Five braided cords, each 1 mm thick, close the fingers of a prosthetic hand. They come from all over the hand, up to 37° off the wrist's axis, meet on it, pass through the wrist and run on side by side into the forearm, 19° off the axis. At each end of the wrist a guide must gather them without wearing them.

The guide sits in a reamed 10 mm bore in printed nylon. At one end it also lies in a recess 13.4 mm across and 2.2 mm deep, under a flat plate with an 11 mm hole. Both ends take the same piece.

A flat plug, 3.8 by 1.8 mm, must pass through at assembly. In use one cord alone may carry 361 N while it turns over the guide's edge; in a pinch three share that. Sweat and water get in, and nobody will grease it. Make 600 a year.

The edge that the cords turn over decides this piece. I make it one arc of 8 mm radius, 6 mm deep. Up to the face it turns through asin(6 / 8) = 49°, so a cord that comes in at 37° never touches its rim. A single loaded cord presses on it with 361 N / (8 × 1 mm) = 45 MPa. Acetal yields at about 65 MPa; a 5 mm radius would give 72. Acetal also slides dry and takes up hardly any water.

The throat is 5 mm, because the plug measures 4.2 mm across its corners. The arc opens to 10.4 mm at the face, inside the plate's 11 mm hole.

The shank is 6 mm long and 10.08 mm across, a light press in the 10 mm bore, with a 0.4 mm lead-in. A flange 13 mm across and 2 mm thick takes the cords' pull and fits the recess with 0.2 mm to spare in both directions. Everything is round about one axis, so it is turned from bar, flange outward, and parted off.

The model, in OpenSCAD:

```openscad
// Cord guide. Gathers the cords on the wrist's axis; one at each end of the wrist. The cords draw the one on the hand's side onto its flange; the plate keeps the other in.

$fn = 96;

LEAD_IN = 0.4;
CORD_BORE = 10;
GUIDE_LONG = 6;
GUIDE_FLANGE = 13;
GUIDE_LIP = 2;
GUIDE_BORE = 5;
GUIDE_PRESS = 0.08;
GUIDE_MOUTH = 8;  // the trumpet's radius and depth; the thumb's cord presses on it with 23 MPa in the hardest pinch
GUIDE_FLARE = 6;

// The wall of a bore along Z, narrowest at z = 0: one arc of that radius from start to end, as [r, z] points.
function trumpet(bore, radius, start, end, steps = 32) = [
    for (i = [0 : steps])
        let (z = start + (end - start) * i / steps)
        [bore / 2 + radius - sqrt(pow(radius, 2) - pow(z, 2)), z]
];

module guide() {
    body = (CORD_BORE + GUIDE_PRESS) / 2;
    rotate_extrude()
        polygon([
            [GUIDE_BORE / 2, -GUIDE_LONG],
            [body - LEAD_IN, -GUIDE_LONG],
            [body, -GUIDE_LONG + LEAD_IN],
            [body, 0],
            [GUIDE_FLANGE / 2, 0],
            [GUIDE_FLANGE / 2, GUIDE_LIP],
            for (p = trumpet(GUIDE_BORE, GUIDE_MOUTH, GUIDE_FLARE, 0))
                p + [0, GUIDE_LIP - GUIDE_FLARE]
        ]);
}

guide();
```
